We need 1,200 housings a year for a guided cleanroom air cylinder, with a 50 mm piston that enters from the front and up to 1.0 MPa. From the front face and the bore's axis, 52 mm covers with rims 5.3 and 4.3 mm thick bear on stops 10.5 and 84.5 mm back, held by size 52 rings against blows of 9.6 kN; only the front cover carries its own O-ring; 55 mm to each side, two 28 x 30 mm ball bushings stand end to end from 3.35 mm back behind a size 30 ring; and a front block takes four M4 screws on 49 x 42 mm. It also takes M8 bolts from above or M10 from below on 66 x 48 mm, first row 24 mm back, M10 at the rear on 130 x 46 mm, 5 mm pins 66 mm apart, Rc 1/4 fittings on top and one side, a 4.5 mm ball pressed into the rear face to shut the drilling that links the two rear ports, and 6 mm slide-in switches.

The switch grooves run the whole length, so 6063-T6 is extruded with them in place, then sawn, bored, honed and hard anodised. All three bores are cut in one setting, which keeps them parallel.

The base bolts pass between the bores: an 8.6 mm hole leaves 3.7 mm to the cylinder and 2.7 mm to a guide bore. Behind each pair of bushings a collar of 26 mm bore stops them, yet lets a drift reach them from the rear.

Outside each cover ring stand 3 mm of metal. Mean shear there is 9,600 / (π x 55 x 3) = 19 MPa; the groove's corner bends as well and needs a fatigue test. The rear O-ring gets its groove here.

Edges that the front O-ring and piston seal must cross have 20° lead-ins. Slanted 4 mm holes carry air from the top ports to the bore. The rear side port moves forward to 59 mm, clear of the rear M10 thread.

The model, in CadQuery:

```python
"""Body. Origin: on the bore's axis in the front face."""

from math import cos, radians, sin, tan
import cadquery as cq

BORE = 50
BODY_L, BODY_W, BODY_H = 94, 148, 64
GUIDE_Y = 55
SLIP_FIT = 0.05
EDGE, LEAD = 0.3, 0.5  # broken edge, lead-in chamfer
DRILL_POINT = 140
M4 = (4, 0.7, 3.3)
M10 = (10, 1.5, 8.5)
RC_QUARTER = (13.157, 1.337, 11.2)  # ISO 7-1 Rc 1/4, cut with a taper tap and drawn without its 1:16 taper
CORNER_R, RIB_R, ROOT_R = 1.5, 0.4, 0.8
WALL_SLOPE = 1.5  # run of the low walls
PORT_LAND_Y, LOW_LAND_Z = 36, 28
RIB_Z, RIB_IN_Y, RIB_OUT_Y, RIB_SLOPE = 31.5, 8.2, 17.6, 0.7
SWITCH_Y, SWITCH_MOUTH = 12.9, 5.4
SWITCH_W, SWITCH_LIP, SWITCH_FLOOR_Z = 6.4, 1.2, 27  # undercut for 6 mm slide-in switches
CROWN_Z, CROWN_FOOT_Z, CROWN_R = 30, 28.3, 26
FAR_LAND_Y, CHANNEL_Z, CHANNEL_Y, RIDGE_Y = 26.5, 25, 58.5, 60.5
NOTCH_Y, NOTCH_TOP_Z, NOTCH_WALL_Z, NOTCH_FOOT_Z, LEDGE_Z, BOSS_R = 69.5, -6.5, -12, -16, -18, 14
TEE_Y, TEE_NECK, TEE_W, TEE_LIP, TEE_H, TEE_DEEP = 46, 8.5, 13.5, 4.5, 7.5, 13.5  # T-slots for M8 heads
SEAT_D, FRONT_SEAT, REAR_SEAT = 52, 10.5, 9.5  # depths
SEAL_LEAD_ANGLE = 20  # on every edge that the front gasket or the piston seal is pushed over
GASKET_LEAD_D = 53.2  # takes the front gasket out of the ring groove
STOP_D, STOP_LAND = 51.4, 0.5  # the rod cover's chamfer stops on a cone; the piston seal passes it freely
PORT_RECESS_D = 53  # the front air way opens into it, clear of the piston seal
RING_LAND, COVER_LAND = 2, 3  # metal outside the bushing rings, and outside the cover rings, which take the bumpers' blows
COVER_RING = dict(groove=55, width=2.2, thick=2, beam=4.7, lug=6.7, eye=2.5)  # JIS B 2804, size 52
GUIDE_RING = dict(groove=31.4, width=1.35, thick=1.2, beam=3, lug=4.8, eye=2)  # JIS B 2804, size 30
COVER_X = COVER_LAND + COVER_RING["width"]
BUSHING_D = 28
BUSHING_L = 30
BUSHINGS = 2
BUSHING_X = RING_LAND + GUIDE_RING["width"]
BUSHING_SEAT = BUSHING_X + BUSHINGS * BUSHING_L
GUIDE_MOUTH_D = 30
COLLAR_D, COLLAR_L = 26, 3  # the bushings are pressed up to it, and driven out through it
GLAND_W = 2
GLAND_DEEP = 1.15
REAR_GLAND_X = BODY_L - REAR_SEAT + 1.1
MOUNT_X, MOUNT_PITCH, MOUNT_Y = 24, 48, 33
MOUNT_D, MOUNT_CBORE_D, MOUNT_CBORE = 8.6, 14, 9
MOUNT_THREAD = 20  # M10 from the underside
REAR_HOLE_Y, REAR_HOLE_Z = 65, 23
REAR_THREAD, REAR_DRILL = 22, 25
DOWEL_D, DOWEL_Y, DOWEL_SLOT_L = 5, 33, 6  # 5 H7 hole and slot, for ISO 2338 pins
DOWEL_DEEP, DOWEL_SLOT_DEEP, DOWEL_PILOT_D, DOWEL_PILOT = 8, 4, 4.8, 9
DOWEL_X = MOUNT_X + MOUNT_PITCH / 2  # on the underside
TOP_PORT_X, TOP_PORT_Y = (14, BODY_L - 11), -47
SIDE_PORT_X, SIDE_PORT_Z = (12, 59), 21.5
PORT_MOUTH = 0.4
PORT_THREAD, PORT_DRILL = 13, 15  # to the tap's tip, with its gauge plane in the face: 9.6 of full thread
AIR_D, AIR_BELOW = 4, 12.7  # a slanted drilling to the bore, from each top port's wall below the fitting
AIR_ANGLE, AIR_DEEP = 53, 33
AIR_X = (TOP_PORT_X[0], BODY_L - REAR_SEAT - LEAD - AIR_D / 2)  # the rear one opens just ahead of the head cover
LINK_D = 4  # from the side ports to the top ports
LINK_ACROSS = BODY_W / 2 + TOP_PORT_Y + 1
LINK_ALONG = BODY_L - SIDE_PORT_X[1] + 2
BALL_SEAT_D, BALL_SEAT = 4.44, 3.5
SCREW_Y, SCREW_Z, SCREW_THREAD, SCREW_DRILL = 24.5, 21, 8, 10
HEAD_X = BODY_L - REAR_SEAT


def drilled_holes(at, d, depth, wide=None, mouth=0.0):
    """Holes down -z from the points of a workplane, that end in the drill's point. wide: (diameter, depth) of their thread, reamed part or counterbore."""
    r, top = d / 2, (wide[0] if wide else d) / 2
    corners = [(0, 0), (top + mouth, 0)] + [(top, -mouth)] * bool(mouth)
    if wide:
        corners += [(top, -wide[1]), (r, -wide[1])]
    corners += [(r, -depth), (0, -depth - r / tan(radians(DRILL_POINT / 2)))]
    hole = cq.Workplane("XZ").polyline(corners).close().revolve(360, (0, 0, 0), (0, 1, 0)).val()
    return at.eachpoint(lambda loc: hole.moved(loc), True)


def tapped_holes(at, thread, length, depth, mouth=EDGE):
    return drilled_holes(at, thread[2], depth, (thread[0], length), mouth)


def groove(d, x, width, y=0):
    """A disc that cuts a ring groove of diameter d, from x over a width."""
    return cq.Workplane("YZ", origin=(x, y, 0)).circle(d / 2).extrude(width)


def rounded_outline(corners):
    """A closed outline on the YZ plane from corners (y, z, radius)."""
    points = [cq.Vector(y, z, 0) for y, z, _ in corners]
    outline = cq.Workplane("YZ")
    for i, (_, _, r) in enumerate(corners):
        corner = points[i]
        back = (points[i - 1] - corner).normalized()
        ahead = (points[(i + 1) % len(points)] - corner).normalized()
        half_angle = back.getAngle(ahead) / 2
        start = corner + back * (r / tan(half_angle))
        middle = corner + (back + ahead).normalized() * (r / sin(half_angle) - r)
        end = corner + ahead * (r / tan(half_angle))
        outline = outline.lineTo(start.x, start.y) if i else outline.moveTo(start.x, start.y)
        outline = outline.threePointArc((middle.x, middle.y), (end.x, end.y))
    return outline.close()


def turned(corners, y=0):
    """A solid turned about the line along x at y, from corners (diameter, station)."""
    section = cq.Workplane("XY", origin=(0, y, 0)).polyline([(x, d / 2) for d, x in corners]).close()
    return section.revolve(360, (0, 0, 0), (1, 0, 0))


def mirrored(corners):
    return [(-y, z, r) for y, z, r in reversed(corners)]


def switch_grooves(outer_z):
    """Two switch grooves with the crowned hollow between them, from -y to +y; outer_z: the height of their outer lips."""
    lip_z = RIB_Z - SWITCH_LIP
    undercut = (SWITCH_W - SWITCH_MOUTH) / 2
    half = [
        (RIB_IN_Y - RIB_SLOPE, CROWN_FOOT_Z, RIB_R), (RIB_IN_Y, RIB_Z, RIB_R),
        (SWITCH_Y - SWITCH_MOUTH / 2, RIB_Z, RIB_R), (SWITCH_Y - SWITCH_MOUTH / 2, lip_z, RIB_R),
        (SWITCH_Y - SWITCH_W / 2, lip_z - undercut, RIB_R), (SWITCH_Y - SWITCH_W / 2, SWITCH_FLOOR_Z, ROOT_R),
        (SWITCH_Y + SWITCH_W / 2, SWITCH_FLOOR_Z, ROOT_R), (SWITCH_Y + SWITCH_W / 2, lip_z - undercut, RIB_R),
        (SWITCH_Y + SWITCH_MOUTH / 2, lip_z, RIB_R), (SWITCH_Y + SWITCH_MOUTH / 2, outer_z, RIB_R)]
    return mirrored(half) + [(0, CROWN_Z, CROWN_R)] + half


def body_corners():
    """The extrusion's outline as (y, z, radius), clockwise from the top corner on the ports' side."""
    side, top = BODY_W / 2, BODY_H / 2
    port_land = [(-side, top, CORNER_R), (-PORT_LAND_Y, top, ROOT_R), (-PORT_LAND_Y + WALL_SLOPE, LOW_LAND_Z, ROOT_R),
                 (-RIB_OUT_Y - RIB_SLOPE, LOW_LAND_Z, RIB_R), (-RIB_OUT_Y, RIB_Z, RIB_R)]
    channel = [(FAR_LAND_Y, RIB_Z, RIB_R), (FAR_LAND_Y + WALL_SLOPE, CHANNEL_Z, ROOT_R), (CHANNEL_Y, CHANNEL_Z, CORNER_R),
               (RIDGE_Y, top, ROOT_R), (side, top, CORNER_R)]
    notch = [(side, NOTCH_TOP_Z, BOSS_R), (NOTCH_Y, NOTCH_WALL_Z, CORNER_R), (NOTCH_Y, NOTCH_FOOT_Z, ROOT_R),
             (side, LEDGE_Z, CORNER_R), (side, -top, CORNER_R)]
    tee = [(TEE_NECK / 2, TEE_DEEP), (TEE_NECK / 2, TEE_LIP + TEE_H), (TEE_W / 2, TEE_LIP + TEE_H), (TEE_W / 2, TEE_LIP),
           (TEE_NECK / 2, TEE_LIP), (TEE_NECK / 2, 0)]
    tee = [(TEE_Y + y, z - top, LEAD) for y, z in tee[::-1] + [(-y, z) for y, z in tee]]
    underside = [(y, -z, r) for y, z, r in reversed(switch_grooves(top))]
    return port_land + switch_grooves(RIB_Z) + channel + notch + tee + underside + mirrored(notch + tee)


def air_way(x):
    """Start and direction of the slanted drilling at x. It starts inside a top port."""
    way = cq.Vector(0, cos(radians(AIR_ANGLE)), -sin(radians(AIR_ANGLE)))
    return cq.Vector(x, TOP_PORT_Y + RC_QUARTER[2] / 2, BODY_H / 2 - AIR_BELOW) - way * AIR_D, way


def seal_lead(wide, narrow, x):
    """Corners (diameter, station) of a seal's lead-in that begins at x."""
    return [(wide, x), (narrow, x + (wide - narrow) / 2 / tan(radians(SEAL_LEAD_ANGLE)))]


def bore_entry():
    """Corners of the mouth's lead-in, of the one behind the ring groove, and of the way from the cover's stop past the air way into the bore."""
    cone = FRONT_SEAT - EDGE - SLIP_FIT / 2
    land = cone + (SEAT_D - STOP_D) / 2
    recess = land + STOP_LAND + (PORT_RECESS_D - STOP_D) / 2
    throat = [(SEAT_D, cone), (STOP_D, land), (STOP_D, land + STOP_LAND), (PORT_RECESS_D, recess),
              *seal_lead(PORT_RECESS_D, BORE, AIR_X[0] + AIR_D / 2 + EDGE)]
    return seal_lead(SEAT_D + 2 * LEAD, SEAT_D, 0), seal_lead(GASKET_LEAD_D, SEAT_D, COVER_X), throat


front = cq.Workplane(cq.Plane((0, 0, 0), (0, 1, 0), (-1, 0, 0)))
rear = cq.Workplane("YZ", origin=(BODY_L, 0, 0))
top = cq.Workplane("XY", origin=(0, 0, BODY_H / 2))
under = cq.Workplane(cq.Plane((DOWEL_X, 0, -BODY_H / 2), (0, 1, 0), (0, 0, -1)))
side = cq.Workplane("XZ", origin=(0, -BODY_W / 2, 0))
mouth, gasket_lead, throat = bore_entry()
body = rounded_outline(body_corners()).extrude(BODY_L)

# cylinder bore with a cover seat at each end
bore = [(0, 0), *mouth, (SEAT_D, COVER_X), *gasket_lead, *throat,
        (BORE, HEAD_X), (SEAT_D, HEAD_X), (SEAT_D, BODY_L - LEAD), (SEAT_D + 2 * LEAD, BODY_L), (0, BODY_L)]
body = body.cut(turned(bore))
for x in (COVER_LAND, BODY_L - COVER_X):
    body = body.cut(groove(COVER_RING["groove"], x, COVER_RING["width"]))
body = body.cut(groove(SEAT_D + 2 * GLAND_DEEP, REAR_GLAND_X, GLAND_W))

# guide bores: the bushings stand between a ring and a collar
guide = [(0, 0), (GUIDE_MOUTH_D + 2 * LEAD, 0), (GUIDE_MOUTH_D, LEAD), (GUIDE_MOUTH_D, BUSHING_X), (BUSHING_D + 2 * LEAD, BUSHING_X),
         (BUSHING_D, BUSHING_X + LEAD), (BUSHING_D, BUSHING_SEAT), (COLLAR_D, BUSHING_SEAT), (COLLAR_D, BUSHING_SEAT + COLLAR_L),
         (GUIDE_MOUTH_D, BUSHING_SEAT + COLLAR_L), (GUIDE_MOUTH_D, BODY_L - LEAD), (GUIDE_MOUTH_D + 2 * LEAD, BODY_L), (0, BODY_L)]
for y in (-GUIDE_Y, GUIDE_Y):
    body = body.cut(turned(guide, y))
    body = body.cut(groove(GUIDE_RING["groove"], RING_LAND, GUIDE_RING["width"], y))

# mounting holes
mounts = [(x, y) for x in (MOUNT_X, MOUNT_X + MOUNT_PITCH) for y in (-MOUNT_Y, MOUNT_Y)]
body = body.cut(drilled_holes(top.pushPoints(mounts), MOUNT_D, BODY_H, (MOUNT_CBORE_D, MOUNT_CBORE)))
body = body.cut(tapped_holes(under.rarray(2 * MOUNT_Y, MOUNT_PITCH, 2, 2), M10, MOUNT_THREAD, MOUNT_THREAD + 1))
body = body.cut(tapped_holes(rear.rarray(2 * REAR_HOLE_Y, 2 * REAR_HOLE_Z, 2, 2), M10, REAR_THREAD, REAR_DRILL))
for face in (rear, under):
    body = body.cut(drilled_holes(face.pushPoints([(-DOWEL_Y, 0)]), DOWEL_PILOT_D, DOWEL_PILOT, (DOWEL_D, DOWEL_DEEP), EDGE))
    body = body.cut(face.pushPoints([(DOWEL_Y, 0)]).slot2D(DOWEL_SLOT_L, DOWEL_D).extrude(-DOWEL_SLOT_DEEP))
body = body.cut(tapped_holes(front.rarray(2 * SCREW_Y, 2 * SCREW_Z, 2, 2), M4, SCREW_THREAD, SCREW_DRILL))

# ports and air ways
top_ports = top.pushPoints([(x, TOP_PORT_Y) for x in TOP_PORT_X])
body = body.cut(tapped_holes(top_ports, RC_QUARTER, PORT_THREAD, PORT_DRILL, PORT_MOUTH))
side_ports = side.pushPoints([(x, SIDE_PORT_Z) for x in SIDE_PORT_X])
body = body.cut(tapped_holes(side_ports, RC_QUARTER, PORT_THREAD, PORT_DRILL, PORT_MOUTH))
body = body.cut(drilled_holes(side_ports, LINK_D, LINK_ACROSS))
body = body.cut(drilled_holes(rear.pushPoints([(TOP_PORT_Y, SIDE_PORT_Z)]), LINK_D, LINK_ALONG, (BALL_SEAT_D, BALL_SEAT), EDGE))
for start, way in map(air_way, AIR_X):
    slanted = cq.Workplane(cq.Plane(start, (1, 0, 0), way * -1))
    body = body.cut(drilled_holes(slanted, AIR_D, AIR_D + AIR_DEEP))

result = body
```
